A robot's bumper leaves an opening at the front for a ball. On each side of the opening, a short backing board carries the foam and cloth. Distances run from the board's outer end towards the opening.

- The outer end butts against the inner face of a 19 mm thick side board, and is joined to it with glue and three 4 x 50 mm wood screws at mid-height and 40 mm above and below.
- The frame's corner lies 3.5 mm from the outer end. Rules ask for 152.4 mm of backing beyond it.
- The opening's padded edge lies at 163.1 mm, and the padding needs 7 mm of that.
- Rules fix the section: 19 mm thick, 127 mm high.
- A bracket on the inner face takes two 4.8 mm tapping screws, at 66.8 and 130.8 mm and 47.5 mm above mid-height.
- Cloth is wrapped over the edges and stapled.
- Two a year, one for each side.

The rules and the ball leave almost no choice of length: at least 3.5 + 152.4 = 155.9 mm, and at most 163.1 - 7 = 156.1 mm. It is drawn at 156.1. A saw cut can easily be out by more than the 0.2 mm between these limits, so I saw the board about 1 mm long and sand the opening's end until a caliper reads between 155.9 and 156.1.

Plywood suits the job because it takes staples, glue and screws, and its crossed plies resist splitting when a bumper is hit. Sawing, sanding one end, drilling and a chamfer on two edges are all it needs.

Three 2.8 mm pilot holes, 32 mm deep, enter the outer end. A 50 mm screw through the 19 mm side board reaches 31 mm into them, and the pilots keep the plies from being forced apart.

For the bracket there are four 3.3 mm holes, two above mid-height and two at the same distance below. Only the upper pair is used, but the board can then be turned over for the other side of the robot. The two long edges on the inner face are chamfered by 1.5 mm, so that the tight cloth isn't cut.

The part in FreeCAD (millimetres):

```python
"""Front board.

X runs from the robot's middle to the board's outer end, which lies at x = 359.1; the opening's end lies at x = 203.
Y runs outward from the inner face, and Z up from mid-height.
"""

import FreeCAD as App
import Part
from FreeCAD import Vector

INCH = 25.4


def both(*values):
    return [way * v for v in values for way in (-1, 1)]


FRAME = 14 * INCH  # half of the square frame
END_PITCH = INCH / 2
PLY_T = 19
PLY_H = 127
PLY_IN = FRAME + 3.5  # cloth and staples leave 2 all round the frame
BUMPER_GAPS = {"front": 196, "rear": 1}  # from the middle to each half's ends
CAP_R = 7
MOUNT_X = 20.5 * END_PITCH
MOUNT_SCREW_X, MOUNT_SCREW_V, PILOT_D = 32, 47.5, 3.3
CORNER_SCREW_V = (-40, 0, 40)
CORNER_SCREW_L = 50
CORNER_PILOT_D = 2.8


def holes(d, depth, places, z_dir):
    """Holes that go in against each place's Z."""
    return [Part.makeCylinder(d / 2, depth, place, -z_dir) for place in places]


PLY_SECTION = [(1.5, -PLY_H / 2), (PLY_T, -PLY_H / 2), (PLY_T, PLY_H / 2), (1.5, PLY_H / 2), (0, PLY_H / 2 - 1.5), (0, 1.5 - PLY_H / 2)]
BOARD_SPANS = {end: (gap + CAP_R, PLY_IN) for end, gap in BUMPER_GAPS.items()}
MOUNT_SPOTS = [(MOUNT_X + x, v) for x in both(MOUNT_SCREW_X) for v in both(MOUNT_SCREW_V)]  # above and below, so that one piece serves both halves


def bumper_board(which):
    x0, x1 = BOARD_SPANS[which]
    points = [Vector(x0, y, z) for y, z in PLY_SECTION]
    board = Part.Face(Part.makePolygon(points + points[:1])).extrude(Vector(x1 - x0, 0, 0))
    cuts = holes(PILOT_D, PLY_T, [Vector(x, 0, v) for x, v in MOUNT_SPOTS], Vector(0, -1, 0))
    cuts += holes(CORNER_PILOT_D, CORNER_SCREW_L - PLY_T + 1, [Vector(x1, PLY_T / 2, v) for v in CORNER_SCREW_V], Vector(1, 0, 0))
    return board.cut(cuts)


result = bumper_board("front")
Part.show(result)
```
